- Purpose: carry a robot's forearm tube from the output of its elbow drive. The arm only swings for balance and holds nothing.
- Datum: the elbow axis (x, outward) where it crosses the forearm's centreline (−z).
- Drive hub: face at x 34, spigot 7.96 × 2 mm, six M3 threads 6 mm deep (the screws go 5 mm in) and three 3 mm dowels, 4 mm proud, all on a 24 mm circle, one thread straight up and one dowel straight forward (aft on the other arm).
- The drive and its bracket fill a 31.5 mm radius round the axis, inward of x 33. Above that the bracket runs up to the upper arm: its front stands 2 mm aft of the axis, and three screw heads on it, 38 mm above the axis, reach forward until they are level with the axis.
- Forearm tube: 28.575 mm outside, its upper end at z −39.
- Peak torque at the hub: 40 N m. At the far end of the forearm, 232 mm from the axis, that is 172 N. The arm's twist drive also gives 40 N m, about the upper arm's axis, 32 mm aft of the elbow's. It pushes the far end sideways hardest with the elbow folded to 150°, where that end is 32 + 232 × sin 150° = 148 mm from this axis: 40,000 / 148 = 270 N. With the forearm level or lower, the shoulder's roll drive, also 40 N m and at least 280 mm above the far end, gives way at 143 N or less.
- The elbow turns through 165°: from hanging straight, 15° aft and 150° forward.
- One design for both arms, 200 a year.

The hub is to one side and the tube in the middle, so the yoke reaches under the drive as an L. I mill it from 7075-T6 from below, above and both sides, and anodise it. The screw heads are sunk from outside; the dowel holes are blind and open toward the drive, so they are reamed from that side, over the block.

The side plate is 6 mm thick and 40 mm wide. Half its thickness lies under the screw heads and half sinks them. At 40 N m it bends in its own plane to 40,000 / (6 × 40² / 6) = 25 MPa. The 172 N act 37 mm beside its middle and twist it to 172 × 37 / (0.3 × 40 × 6²) = 15 MPa of shear. The twist drive's 270 N bend it the weak way, to 270 × 232 / (40 × 6² / 6) = 261 MPa. That is the worst of the three, and just over half of the alloy's yield of about 500 MPa. An 8 mm bore and three reamed holes locate it on the hub.

The block below starts 36 mm from the axis, 4.5 mm clear of the round end of the drive's bracket, and is 18 mm deep. With the elbow folded to 150°, its upper front edge passes the bracket's front by 2.7 mm and the screw heads there by 1.5 mm. A 28.7 mm socket takes 15 mm of tube, with about 0.06 mm of glue all round. The last 3 mm narrow to 22 mm and stop the tube at its depth.

Its outline is symmetric fore and aft. Turned round, its dowel holes match the other arm's hub, so one piece fits both.

The model, in FreeCAD:

```python
"""Forearm yoke."""

import math

import FreeCAD as App
import Part
from FreeCAD import Vector

X, Z = Vector(1, 0, 0), Vector(0, 0, 1)
CLEARANCE = {2: 2.4, 2.5: 2.9, 2.9: 3.4, 3: 3.4, 4: 4.5, 5: 5.5, 6: 6.6}
HEAD = {2: 3.8, 2.5: 4.5, 2.9: 5.5, 3: 5.5, 4: 7, 5: 8.5, 6: 10}
LEAD_IN = 0.4
DOWEL_PLAY = 0.03  # an oversize reamer, in the piece that slides onto the dowels
HUB_ANGLES = range(0, 360, 60)
PLANET_ANGLES = (90, 210, 330)

dowel_d, dowel_length = 3, 8
plate = 5
hub_circle, hub_screw, hub_thread = 24, 3, 5
spigot = 8

ELBOW_SEAT = Vector(28, 0, 0)
face = ELBOW_SEAT.x + plate + 1


def circle_points(d, angles):
    """Points on the hub's face, with the angles counted from +Z toward -Y."""
    return [Vector(face, -d / 2 * math.sin(math.radians(a)), d / 2 * math.cos(math.radians(a))) for a in angles]


# Through a link of that thickness into the hub.
length, thick = 8, 6
grip = length - hub_thread
sink = thick - grip

FOREARM_BLOCK, FOREARM_HALF = (-36, -54), 20
FOREARM_D = 28.575
FOREARM_PLAY = 0.125
FOREARM_SOCKET = 15
near, far = FOREARM_BLOCK


def rounds(points, way, d, start, end):
    """A cylinder at each point, from start to end along way."""
    return [Part.makeCylinder(d / 2, end - start, p + way * start, way) for p in points]


def bores(points, way, d, depth):
    """Seats with a lead-in, sunk into the face that looks along way."""
    leads = [Part.makeCone(d / 2, d / 2 + LEAD_IN, LEAD_IN, p - way * LEAD_IN, way) for p in points]
    return rounds(points, way, d, -depth, 0) + leads


# Upright plate, rounded about the elbow axis
sides = Part.makePolygon([
    Vector(face, FOREARM_HALF, 0),
    Vector(face, FOREARM_HALF, far),
    Vector(face, -FOREARM_HALF, far),
    Vector(face, -FOREARM_HALF, 0),
])
crown = Part.Arc(
    Vector(face, -FOREARM_HALF, 0),
    Vector(face, 0, FOREARM_HALF),
    Vector(face, FOREARM_HALF, 0),
).toShape()
link = Part.Face(Part.Wire(sides.Edges + [crown])).extrude(X * (grip + sink))

# Block that holds the forearm tube
block = Part.makeBox(face + 36, 2 * FOREARM_HALF, near - far, Vector(-36, -FOREARM_HALF, far))
corners = [e for e in block.Edges
           if abs(e.CenterOfMass.x + 36) < 1e-6 and abs(e.BoundBox.ZLength - (near - far)) < 1e-3]
block = block.makeFillet(5, corners)

yoke = link.fuse(block).removeSplitter()

# Forearm socket and the passage above it
socket = [Vector(0, 0, far)]
yoke = yoke.cut(bores(socket, -Z, FOREARM_D + FOREARM_PLAY, FOREARM_SOCKET))
yoke = yoke.cut(rounds(socket, Z, 22, 0, near - far))

# Pilot, screw and dowel holes in the link that a hub turns
yoke = yoke.cut(bores([Vector(face, 0, 0)], -X, spigot, grip + sink))

screws = circle_points(hub_circle, HUB_ANGLES)
yoke = yoke.cut(rounds(screws, X, CLEARANCE[hub_screw], 0, grip))
yoke = yoke.cut(rounds(screws, X, HEAD[hub_screw] + 0.6, grip, grip + sink))

# The dowels clock the link, and carry the peak torque should the screws' friction give.
depth = dowel_length / 2 + 0.5
dowels = circle_points(hub_circle, PLANET_ANGLES)
yoke = yoke.cut(rounds(dowels, X, dowel_d + DOWEL_PLAY, -depth, depth))

result = yoke.removeSplitter()
Part.show(result)
```
